A flat holding magnet has an outer leg on each side of its coil. Each brings 22 µWb back from a steel lever to the yoke.

Lengths run from the lever's plane, heights from mid-height.
- The leg reaches from 0 to 49.8 mm. Its tail enters a slot 10 mm high and 28.2 mm wide, with a 24.2 mm yoke between the legs.
- A 3 mm rivet with flush 90° heads, 5.2 mm across, sits at 45.3 mm, height 0.
- A plastic tongue 0.9 long, 2 high and 1.5 deep locates the leg at 3.1 mm, height 0.
- Live terminals, 1.6 wide and 0.8 thick, cross one leg at 38.8 mm (height +3.7) and 31.3 mm (height -3.7).
- Behind the other leg lie live wire wraps 1.8 mm wide, at heights -2.9 to -4.4 (38.8 mm) and +2.9 to +4.4 (31.3 mm). The nearer is 0.7 mm inside its face.

Keep 0.75 mm from live metal. The cam may land 40 N on one leg. Yearly need: 40,000.

Slot and yoke leave 2 mm for each leg, so it is a flat strip of DC01 steel, 49.8 x 10 x 2 mm, stamped, annealed and zinc plated.

The terminals on one side and the wraps on the other sit at the same two stations with the heights swapped. A plate with one notch in each edge therefore fits both sides when turned over about its length, and one die makes all 40,000. The notches are 3.4 mm wide and 2.5 mm deep with 1 mm corners, and clear live metal by 0.78 mm at the tightest point. They leave 7.5 x 2 = 15 mm², which carries 22 µWb at about 1.5 T.

The window is 2 mm high, to hold the tongue in height, but 2.8 mm long, so the rivet alone sets the plate lengthwise. The countersink takes 1.05 mm of the thickness. At the pole, 40 N on 20 mm² is 2 MPa, which soft steel can take. The outer tail edge is rounded 0.4 mm and eases entry into the slot.

The model, in CadQuery:

```python
"""Side plate. Outer leg, lying flat.
x = 0 is 0.8 mm behind the lever's plane, y = 0 is mid-height, z = 0 is the face on the yoke.
+y points down on the terminals' side, and up on the wraps' side. One stamping serves both sides: its notches pass the necks on one, and the wraps on the other."""

import cadquery as cq

body_l = 43
pole_out, tail_out = 0.8, 6
pole_x, tail_x = -pole_out, body_l + tail_out
iron_t = 10
plate_t = 2
die_roll = 0.4
rivet_x, rivet_hole, rivet_head, rivet_cone = 44.5, 3.1, 5.2, 90  # a 3 mm rivet, flush at both ends
notch_w, notch_h, notch_r = 3.4, 2.5, 1  # clears a terminal by 0.8
window_l, window_h, window_r = 2.8, 2, 0.5  # takes the bobbin's tongue, which keeps the plate in line
tab_x, tab_pitch = 38, 7.5
bobbin_x = 1.8
flange_t = 1
coil_l = 24.2
coil_x = bobbin_x + flange_t
coil_end = coil_x + coil_l
flange_xs = (coil_x - flange_t / 2, coil_end + flange_t / 2)
notches = [(tab_x, -1), (tab_x - tab_pitch, 1)]  # place and edge, on the flat plate

notch_cuts = (
    cq.Workplane("XY")
    .pushPoints([(x, edge * iron_t / 2) for x, edge in notches])
    .rect(notch_w, 2 * notch_h)
    .extrude(plate_t)
    .edges("|Z")
    .fillet(notch_r)
)
window = (
    cq.Workplane("XY")
    .center(flange_xs[0], 0)
    .rect(window_l, window_h)
    .extrude(plate_t)
    .edges("|Z")
    .fillet(window_r)
)

plate = (
    cq.Workplane("XY", origin=(pole_x, 0, 0))
    .box(tail_x - pole_x, iron_t, plate_t, centered=(False, True, False))
    .cut(notch_cuts)
    .cut(window)
    .edges(">X and >Z")
    .fillet(die_roll)
)
plate = (
    plate.copyWorkplane(cq.Workplane("XY", origin=(rivet_x, 0, plate_t)))
    .cskHole(rivet_hole, rivet_head, rivet_cone)
)

result = plate
```
